Two upright plates, 62 mm apart, form the sides of a steered yoke on a delivery robot. They hang from an arm above the tyre and carry the suspension links. One plate, usable on either side, is to be designed.

Datum: the lower link pivot; "out" is toward the tyre.
- Link pins, 8 mm: at the datum and 40 mm above it.
- Damper pin, 8 mm: 8 out, 179 up.
- Arm between the plates, from 172 to 186 up: M5 screws 32 and 56 out, 179 up.
- Cross web between them, from 92 to 154 up: M5 screws 35 out, at 102, 123 and 144 up.
- An M4 screw for a cable clip: 10 out, 130 up.
- The tyre's side comes to 45 out at full bump. Above that it rounds off: at the plates it stands 150 up at 52 out, and 161 up at 78 out.
- The yoke turns about an upright axis 84 out; a wall stands 134 from that axis.
- Worst load: the link pins push and pull with 2.4 kN each, 33° off the level, in the plate's plane.
- Road spray. Yearly need: 1,600.

The level parts of the two pin forces, 2 kN each and 40 mm apart, put 80 Nm into the plate, and everything above the upper pin has to carry it. A flat plate loaded in its own plane does this well, so I laser cut it from 6 mm 6061, ream the pin holes, drill and tap the clip's M4 hole, and anodise it.

The lower end is a round foot of 11 mm radius about the datum pin. The inboard edge runs straight up. The tyre-side edge leans out by 9°, so the leg grows from 22 mm to 34 mm at 76 mm up, then widens to 51 mm where the web is screwed on. That edge stays 5 mm clear of the tyre at full bump.

The weakest place is the upper pin hole. The leg is 28.5 mm wide there, less the 8 mm hole, and the stress is about 117 MPa against a yield of 240. At 34 mm it is down to about 70. At the top the plate reaches out along the arm to take its second screw, about 10 mm clear of the tyre's rounded shoulder.

CAD program (FreeCAD, mm):

```python
"""Cheek. x points out and y up; the origin is on the yoke's steering axis at floor level, so the brief's datum, the lower link pivot, lies at (-84, 106)."""

import math
import FreeCAD as App
import Part
from FreeCAD import Vector

INNER_X = -84
PIVOT_Z = (106, 146)
CHEEK_T = 6
CHEEK_R = 11
ARM_Z = (278, 292)
CHEEK_TAPER, CHEEK_KNEE = 9, 182  # the leg widens toward the tyre with the bending that the links put into it
WEB_X, WEB_T, WEB_Z, WEB_SCREWS, ARM_SCREWS = -49, 10, (198, 260), (208, 229, 250), (-28, -52)
PIN_D = 8
DAMPER_TOP = Vector(-76, 285, 0)
CLIP_AT = (-74, 236)


def sin(a):
    return math.sin(math.radians(a))


def cos(a):
    return math.cos(math.radians(a))


def tan(a):
    return math.tan(math.radians(a))


CLEAR = {3: 3.4, 4: 4.5, 5: 5.5, 6: 6.6}


def pierce(shape, d, points):
    """Takes round holes out of the plate."""
    return shape.cut([Part.makeCylinder(d / 2, CHEEK_T + 2, Vector(x, y, -1)) for x, y in points])


ARM_MID = sum(ARM_Z) / 2
CHEEK_PINS = [(INNER_X, z) for z in PIVOT_Z] + [(DAMPER_TOP.x, DAMPER_TOP.y)]
CHEEK_SCREWS = [(WEB_X, z) for z in WEB_SCREWS] + [(x, ARM_MID) for x in ARM_SCREWS]

back, edge = INNER_X - CHEEK_R, WEB_X + WEB_T / 2
foot = (INNER_X + CHEEK_R * cos(CHEEK_TAPER), PIVOT_Z[0] - CHEEK_R * sin(CHEEK_TAPER))
knee = (foot[0] + (CHEEK_KNEE - foot[1]) * tan(CHEEK_TAPER), CHEEK_KNEE)

points = [foot, knee, (edge, WEB_Z[0]), (edge, ARM_Z[0] - 16), (ARM_SCREWS[0] + 8, ARM_Z[0]), (ARM_SCREWS[0] + 8, ARM_Z[1]), (back, ARM_Z[1]), (back, PIVOT_Z[0])]
sides = Part.makePolygon([Vector(x, y, 0) for x, y in points])
arc = Part.Arc(Vector(back, PIVOT_Z[0], 0), Vector(INNER_X, PIVOT_Z[0] - CHEEK_R, 0), Vector(foot[0], foot[1], 0)).toShape()
outline = Part.Face(Part.Wire(sides.Edges + [arc]))

cheek = outline.extrude(Vector(0, 0, CHEEK_T))
corners = [e for e in cheek.Edges if abs(e.CenterOfMass.z - CHEEK_T / 2) < 0.01 and e.CenterOfMass.y > PIVOT_Z[1]]
cheek = cheek.makeFillet(5, corners)
cheek = pierce(cheek, PIN_D, CHEEK_PINS)
cheek = pierce(cheek, CLEAR[5], CHEEK_SCREWS)
cheek = pierce(cheek, 4, [CLIP_AT])  # an M4 thread, drawn at its outer diameter: drill 3.3 and tap

result = cheek
Part.show(result)
```
